Two shafts of a small linear drive may lie up to 0.25 mm out of line. This loose piece passes torque between their hubs and slides to take up the offset. The datum is the plane midway between the hubs.
- The hub faces stand 1.75 mm either side of the datum.
- Each has a slot 4.5 mm wide and 2.5 deep; the two slots lie at right angles.
- One slot is straight for 13.1 mm, then rounded, at the bottom of an 18 mm bore. The other runs right across a 17 mm face, with 0.3 mm chamfers at its mouth.
- A 5 mm shaft passes through the middle and must not touch.
- Torque: 0.11 N m working, 0.45 N m at stall, reversing; 1,200 rpm.
- No thrust may pass from hub to hub.
- It runs dry, and play must stay small, as it shows as lost motion.
- 2,000 a year.

Dry sliding against metal hubs points to acetal. The disc is turned from rod, and one tenon is milled on each face, at right angles. Milling both flanks from one zero holds the width at 4.44 mm, which leaves 0.06 mm of play in the slots.

The body is 17 mm across and 3 thick. Between faces 3.5 mm apart it has 0.25 mm at each side, and the 2.5 mm tenons keep the same gap to the slot floors, so no thrust gets through.

The tenons are 12.5 mm long, which lets them move 0.3 mm each way in the shorter slot. A 6 mm hole clears the shaft by 0.5 mm and splits each tenon into two lands, 4.2 mm long at their flanks. At stall each land carries about 0.45 / 0.0083 = 54 N. On 1.65 mm of height that is 8 MPa, well below acetal's yield of about 65. The tips are chamfered 0.3 mm to find the slots.

The part in OpenSCAD (millimetres):

```openscad
// Coupling disc. A tenon on each face, at right angles; the motor's shaft passes clear through it.

$fn = 96;

LEAD_IN = 0.3;  // chamfer round the tenons' tips
DISC_D = 17;
DISC_T = 3;
DISC_HOLE = 6;
WAY_W = 4.5;
TENON_W = WAY_W - 0.06;
TENON_L = 12.5;  // motor and screw may be 0.25 out of line
TENON_H = 2.5;
eps = 0.01;

// Rises from the disc's middle plane, long in y
module tenon() {
    tip = DISC_T / 2 + TENON_H;
    hull() {
        translate([-TENON_W / 2, -TENON_L / 2, 0])
            cube([TENON_W, TENON_L, tip - LEAD_IN]);
        translate([-TENON_W / 2 + LEAD_IN, -TENON_L / 2 + LEAD_IN, 0])
            cube([TENON_W - 2 * LEAD_IN, TENON_L - 2 * LEAD_IN, tip]);
    }
}

difference() {
    union() {
        cylinder(d = DISC_D, h = DISC_T, center = true);
        tenon();
        rotate([180, 0, 90]) tenon();
    }
    cylinder(d = DISC_HOLE, h = DISC_T + 2 * TENON_H + 2 * eps, center = true);
}
```
